- One pole of the power distribution in an electric cargo drone: four battery sockets feed six motor sockets.
- Datum is the centre. Socket terminals take M4 screws at radius 49: motors at 0, 60, 120, 180, 240 and 300 degrees, batteries at 30, 150, 210 and 330.
- Two small feeds for the electronics, with M4 ring lugs, at 90 and 270 degrees on the same radius.
- Four insulating posts, 10 mm hexagons with M4 threads, stand at radius 36, at 45, 135, 225 and 315 degrees.
- 300 A in all during hover, 800 A for seconds.
- Plus and minus lie face to face; a fitter must be able to change a socket.
- 200 a year, two per drone.

Everything is screwed on, so this can be a flat ring with holes: 110 mm outside, 60 mm inside, laser-cut from 2 mm copper sheet. Nothing is soldered, and a socket can be changed with a hex key.

The section is 25 x 2 mm, or 41 mm2 where a 4.5 mm hole crosses it. Batteries and motors alternate round most of the ring, so no section carries more than about 50 A in hover. That is 1.2 A/mm2, and 3.3 A/mm2 at 800 A.

The hole pattern is the same when the plate is turned over, so one part serves as plus and as minus. All sixteen holes are 4.5 mm, which gives M4 screws some play to line up with sockets that are fixed to both plates.

CAD program (build123d, mm):

```python
"""Bus plate. Sockets and feeds are screwed on; nothing is soldered to it."""

from math import cos, radians, sin
from build123d import *

CLEAR = {3: 3.4, 4: 4.5, 8: 8.4}
ARMS = 6
ARM_ANGLES = [360 / ARMS * k for k in range(ARMS)]
PACK_ANGLES, FEED_ANGLES = [30, 150, 210, 330], [90, 270]
POST_R = 36
BUS_D = 110
BUS_BORE = 60
BUS_T = 2
TERMINAL_R = 49
ON = (Align.CENTER, Align.CENTER, Align.MIN)
Z = Vector(0, 0, 1)


def turned(x, y, angle):
    return x * cos(radians(angle)) - y * sin(radians(angle)), x * sin(radians(angle)) + y * cos(radians(angle))


def ring_of(radius, angles):
    return [turned(radius, 0, a) for a in angles]


def at_height(points, z):
    return [(x, y, z) for x, y in points]


POST_HOLES = ring_of(POST_R, range(45, 360, 90))
TERMINAL_HOLES, FEED_HOLES = ring_of(TERMINAL_R, ARM_ANGLES + PACK_ANGLES), ring_of(TERMINAL_R, FEED_ANGLES)


def drill(d, depth, mouths, along=-Z):
    with Locations(*[Plane(m, z_dir=along) for m in mouths]):
        Cylinder(d / 2, depth, align=ON, mode=Mode.SUBTRACT)


def tube(d, wall, length):
    with BuildPart() as piece:
        Cylinder(d / 2, length, align=ON)
        Cylinder(d / 2 - wall, length, align=ON, mode=Mode.SUBTRACT)
    return piece.part


with BuildPart() as plate:
    add(tube(BUS_D, (BUS_D - BUS_BORE) / 2, BUS_T))
    drill(CLEAR[4], BUS_T, at_height(POST_HOLES + TERMINAL_HOLES + FEED_HOLES, BUS_T))

result = plate.part
```
